- Staff push a stopped robot sweeper by a handle on its console. The console's cover is thin plastic, so this part must take the force to the frame beneath it.
- The datum is the middle of the handle. Its two feet are 12 mm round, with M6 threads in their ends, 125 mm to each side. They pass through the cover and stand on this part.
- The frame offers two flat ledges with M4 threads, 205 mm to each side, in line with the feet.
- The load is 250 N on the handle, in any direction. Its bar lies 45 mm above its feet.
- It is screwed up from below and then from above, with the cover in place. At the ledges the cover, 3 mm of ABS with 4.5 mm holes, lies between the M4 screws' heads and this part.
- Dry, indoors. 1,000 a year.

The force has to travel 80 mm sideways, from each foot to its ledge. A flat bar does that directly: 432 × 30 mm, cut by laser from 4.76 mm S235 and zinc-plated.

An upward pull of 250 N puts 125 N on each foot. With the bar resting freely on the ledges, the stress at a foot's hole is 125 × 80 / 88 = 113 MPa, against 235 for the steel.

A push along the cover tries to roll the bar about its length, with 250 × 49.8 / 2 = 6.2 N·m at each ledge, as the handle's bar lies 49.8 mm above them. The 30 mm width answers this: the bar bears on its edge, 15 mm from the screw, which then pulls with 415 N. An M4 screw holds that easily. Its 7.6 mm head presses on the cover round a 4.5 mm hole, with 415 / 29.5 = 14 MPa, against some 40 for ABS.

The holes are 6.6 mm for the handle's M6 screws and 5 mm for the M4 screws into the ledges.

CAD program (build123d, mm):

```python
"""Grip bar. Takes a push on the handle to the frame's ledges. The origin is midway between the handle's feet, on the top face, where they stand: 45 mm below the handle's bar."""

import math
from build123d import *

WELLS = ((205, -62), (205, 72))
GRIP_AT = (125, 72)
ARM_T = 4.76
GRIP_BAR = (432, 30, 4)


def both(points):
    """Each point, and its twin on the other side."""
    return [(side * p[0], *p[1:]) for p in points for side in (1, -1)]


def outline(*corners, grow=0):
    """A face through corners (u, v) or (u, v, radius), with every side moved out by grow."""
    points = [Vector(c[0], c[1]) for c in corners]
    hand = math.copysign(1, sum(a.cross(b).Z for a, b in zip(points, points[1:] + points[:1])))
    ends = []
    for k, p in enumerate(points):
        a, b = (p - points[k - 1]).normalized(), (points[(k + 1) % len(points)] - p).normalized()
        p = p + (a + b).cross(Vector(0, 0, hand)) * (grow / (1 + a.dot(b)))
        radius = corners[k][2] + grow * hand * math.copysign(1, a.cross(b).Z) if corners[k][2:] and corners[k][2] else 0
        half_turn = math.radians(a.get_angle(b)) / 2
        reach = max(radius, 0) * math.tan(half_turn)
        ends.append((p - a * reach, p + (b - a).normalized() * reach * math.tan(half_turn / 2), p + b * reach))
    edges = []
    for (_, _, last), (start, middle, end) in zip(ends[-1:] + ends, ends):
        edges += [Edge.make_line(last, start)] if (last - start).length > 1e-6 else []
        edges += [Edge.make_three_point_arc(start, middle, end)] if (end - start).length > 1e-6 else []
    face = Face(Wire(edges))
    return face if face.normal_at().Z > 0 else -face


def pad(u0, u1, v0, v1, radius=0, grow=0):
    return outline((u0, v0, radius), (u1, v0, radius), (u1, v1, radius), (u0, v1, radius), grow=grow)


def patch(at, size, grow=0):
    return pad(at[0] - size[0] / 2, at[0] + size[0] / 2, at[1] - size[1] / 2, at[1] + size[1] / 2, size[2] if size[2:] else 0, grow)


def plate(face, thickness, *holes):
    """A flat piece on XY, with groups of (places, diameter)."""
    with BuildPart() as flat:
        with BuildSketch():
            add(face)
            for places, d in holes:
                with Locations(*places):
                    Circle(d / 2, mode=Mode.SUBTRACT)
        extrude(amount=thickness)
    return flat.part


result = plate(patch((0, 0), GRIP_BAR), -ARM_T, (both([(GRIP_AT[0], 0)]), 6.6), (both([(WELLS[1][0], 0)]), 5))
```
